Design the right shin of a small humanoid robot. It holds no servo, but both its joints are driven from the neighbours.

Take the knee axis as datum; the ankle axis is parallel, 30 mm below. At each, a servo's tab plane is 9 mm outward of the leg's centre plane. Its single-arm horn ends 15.2 mm beyond that plane. The servo's housing ends 20.5 mm inward of the plane, and a 3 mm steel pin sticks out of it by 2.4 mm.

The knee's housing is 15.5 mm high with 3.2 mm corners and ends 11.5 mm behind the axis. As the knee bends, up to 110°, that end swings down and forward. A bridge of the thigh turns with the housing: its underside is 7.7 mm above the axis, it measures 15.5 mm from front to back, and it reaches from 26 mm inward to 18 mm outward of the tab plane. The ankle's housing has the same section, its short end in front, and pitches 55° each way. Two flat leads, each 1.1 mm thick, run up between ankle and knee.

One leg may carry the whole 4.9 N and a sideways moment of 0.107 N m. Quantity: 300 a year.

Two cheeks and a web between them clasp both housings. The cheeks are 5 mm thick with 34 mm between them, and each end snaps over its horn and pin. These drop 0.8 mm behind square catches. The sideways moment is only 0.107 / 0.036 = 3 N at each, so I use no screws. Thrust rings on the inner cheek leave 0.2 mm of end play.

The web must clear the knee. The housing's rounded end sweeps 12.7 mm, and the web keeps 15.2 mm from the axis. The 2.5 mm between them passes both leads, one over the other. The web therefore sits at the front, is deepest there and thins toward the rear. It runs into the cheeks with 3 mm fillets. The cheeks end 7.5 mm from the knee axis and are hollowed at the rear, which keeps them 0.2 mm off the thigh's bridge up to 110°.

It is printed in ABS filament with the flat front down. The web's front lies 0.3 mm behind the cheeks', so its first strands bridge about 31 mm close over the bed. They can sag by no more than that 0.3 mm, which costs only looks. From there to the web's rear, each layer joins web and cheeks in one pass, and all layers run along the arms that are sprung apart.

CAD program (build123d, mm):

```python
"""Right shin."""

import functools
import math
from build123d import *

CASE_UP = 6.5
COLLAR_H = 4
SPLINE_H = 3
COLLAR_TOP = CASE_UP + COLLAR_H
HORN_HUB = 7
HORN_ROOT = 5.4
HORN_TIP = 3.6
HORN_REACH = 14.6
HORN_HOLES = 5
HORN_HOLE_PITCH = 2
HORN_TOP = COLLAR_TOP + SPLINE_H + 1.7
HORN_HOLE_X = [HORN_REACH - HORN_TIP / 2 - k * HORN_HOLE_PITCH for k in range(HORN_HOLES)]
PLAY = 0.2
LEAD_IN = 0.4
HUB_PLAY = 0.1
SLEEVE_D = 20.5
DOWEL_D = 3
DOWEL_OUT = 2.4
DOWEL_END = 0.4
THRUST_D = 8.5  # ring round a leg's pitch pivot
PITCH_CATCH = (0.8, 0.8)
RAMP_L, RAMP_LEAD = 7.5, 0.8  # where and how much deeper the ramps of horn and pin begin
FORK_GAP, HORN_FACE = 0.5, 13  # a fork's inner faces: off the sleeve's bottom, and over the tabs
IDLE_FACE = SLEEVE_D + FORK_GAP
FORK_W = 16
SHIN = 30
PITCH_Y = 9
LEG_T = 5
CHEEK, SHIN_R, SHIN_FRONT, SHIN_CORNER, SHIN_BOW, SHIN_HORN = 31, 7.5, -13, 7.5, 22, 18  # the horns lie at SHIN_HORN degrees
SHIN_WEB, SHIN_BLEND = ((SHIN_FRONT + 0.3, 4.8), (-4, 2.5)), 3  # x and half height, in front and behind
KNEE_ROOM = 15.2  # the web keeps this far from the knee's axis: the ankle's leads pass over it as the knee bends
LOW, HIGH = (Align.CENTER, Align.CENTER, Align.MIN), (Align.CENTER, Align.CENTER, Align.MAX)


def seat(origin, along, output):
    """A place: z is output, and x is along."""
    return Location(Plane(origin=origin, x_dir=along, z_dir=output))


def slant(angle):
    return math.cos(math.radians(angle)), math.sin(math.radians(angle))


def tangent_point(point, centre, radius, side):
    """Where a line from point touches a circle."""
    dx, dy = point[0] - centre[0], point[1] - centre[1]
    turn = math.atan2(dy, dx) + side * math.acos(radius / math.hypot(dx, dy))
    return centre[0] + radius * math.cos(turn), centre[1] + radius * math.sin(turn)


def creases(part, flat=0.7):
    """The edges at which two faces meet at an angle."""
    normals = {}
    for face in part.faces():
        for edge in face.edges():
            normals.setdefault(edge, []).append(face.normal_at(edge @ 0.5))
    return [edge for edge, both in normals.items() if len(both) == 2 and both[0].dot(both[1]) < flat]


def knee_horn(s):
    return seat((0, s * PITCH_Y, 0), (-slant(SHIN_HORN)[1], 0, -slant(SHIN_HORN)[0]), (0, s, 0))


def ankle_horn(s):
    return seat((0, s * PITCH_Y, -SHIN), (-slant(SHIN_HORN)[1], 0, slant(SHIN_HORN)[0]), (0, s, 0))


def horn_outline():
    with BuildSketch() as outline:
        tip = HORN_HOLE_X[0]
        Circle(HORN_HUB / 2)
        Polygon((0, -HORN_ROOT / 2), (tip, -HORN_TIP / 2), (tip, HORN_TIP / 2), (0, HORN_ROOT / 2), align=None)
        with Locations((tip, 0)):
            Circle(HORN_TIP / 2)
    return outline.sketch


def ramp(width, face, end, catch):
    """The way of a horn or pin from an arm's tip. It begins deeper than the seat and rises to a catch, behind which the arm springs back"""
    crest, mouth = end - math.copysign(catch, end), end + math.copysign(RAMP_LEAD, end)
    with BuildPart() as way:
        with BuildSketch(Plane.XZ):
            Polygon((0, face), (0, crest), (-width / 2, crest), (-RAMP_L, mouth), (-FORK_W, mouth), (-FORK_W, face), align=None)
        extrude(amount=width / 2, both=True)
    return way.part


def horn_seat(catch):
    with BuildPart() as cut:
        face = HORN_FACE - SHIN_BLEND
        extrude(Pos(0, 0, face) * horn_outline(), amount=HORN_TOP - face)
        with Locations((0, 0, face)):
            Cylinder(HORN_HUB / 2 + HUB_PLAY, HORN_TOP - face, align=LOW)
        add(ramp(HORN_HUB + 2 * PLAY, HORN_FACE - LEAD_IN, HORN_TOP, catch))
    return cut.part


def snap_seats(horn_catch, pin_catch):
    """Blind seats in the two arms of a fork, into which horn and pin snap behind square catches."""
    with BuildPart() as seats:
        add(horn_seat(horn_catch))
        with Locations((0, 0, -SLEEVE_D)):
            Cylinder((DOWEL_D + PLAY) / 2, DOWEL_OUT + DOWEL_END, align=HIGH)
        add(ramp(DOWEL_D + 2 * PLAY, -SLEEVE_D, -SLEEVE_D - DOWEL_OUT, pin_catch))
    return seats.part


@functools.cache
def pitch_seats():
    """A fork that is smooth on both sides: the horn has a full catch, and the fork keeps it on its spline."""
    return snap_seats(*PITCH_CATCH)


@functools.cache
def thrust_ring():
    """On a pitch fork's inner arm, where the sleeve bears."""
    with BuildPart() as ring:
        with Locations((0, 0, -IDLE_FACE)):
            Cone(THRUST_D / 2 + FORK_GAP, THRUST_D / 2, FORK_GAP - PLAY, align=LOW)
    return ring.part


def between_cheeks():
    """What is cut from the shin to leave two cheeks and the web."""
    with BuildPart() as gap:
        with BuildSketch(Plane.XZ.offset(IDLE_FACE - PITCH_Y)) as side:
            with Locations((0, -SHIN / 2)):
                Rectangle(2 * SHIN, 2 * SHIN)
                Polygon(*[(x, -half) for x, half in SHIN_WEB], *SHIN_WEB[::-1], align=None, mode=Mode.SUBTRACT)
            Circle(KNEE_ROOM)
            corners = side.face().inner_wires()[0].vertices().group_by(Axis.X)
            fillet(corners[-1] + corners[0], 1.2)
        extrude(amount=-IDLE_FACE - HORN_FACE)
        fillet([e for f in gap.faces().filter_by(Axis.Y) for e in f.inner_wires()[0].edges()], SHIN_BLEND)
    return gap.part


@functools.cache
def make_right_shin():
    with BuildPart() as shin:
        with BuildSketch(Plane.XZ.offset(IDLE_FACE + LEG_T - PITCH_Y)) as cheek:
            upper, lower = (SHIN_FRONT, -SHIN_CORNER), (SHIN_FRONT, SHIN_CORNER - CHEEK)
            top, bottom = tangent_point(upper, (0, 0), SHIN_R, -1), tangent_point(lower, (0, -CHEEK), SHIN_R, 1)
            bow = math.hypot(SHIN_BOW, CHEEK / 2)
            x, z = SHIN_BOW * SHIN_R / bow, CHEEK / 2 * SHIN_R / bow
            with BuildLine():
                Polyline(top, upper, lower, bottom)
                ThreePointArc(top, (0, SHIN_R), (x, -z))
                ThreePointArc((x, -z), (SHIN_BOW - bow + SHIN_R, -CHEEK / 2), (x, z - CHEEK))
                ThreePointArc((x, z - CHEEK), (0, -CHEEK - SHIN_R), bottom)
            make_face()
            fillet(cheek.vertices().group_by(Axis.X)[0], 2)
        extrude(amount=-IDLE_FACE - HORN_FACE - 2 * LEG_T)
        fillet(creases(shin.part), 1.2)
        add(between_cheeks(), mode=Mode.SUBTRACT)
        for place in (knee_horn(1), ankle_horn(1)):
            add(place * thrust_ring())
            add(place * pitch_seats(), mode=Mode.SUBTRACT)
    return shin.part


result = make_right_shin()
```
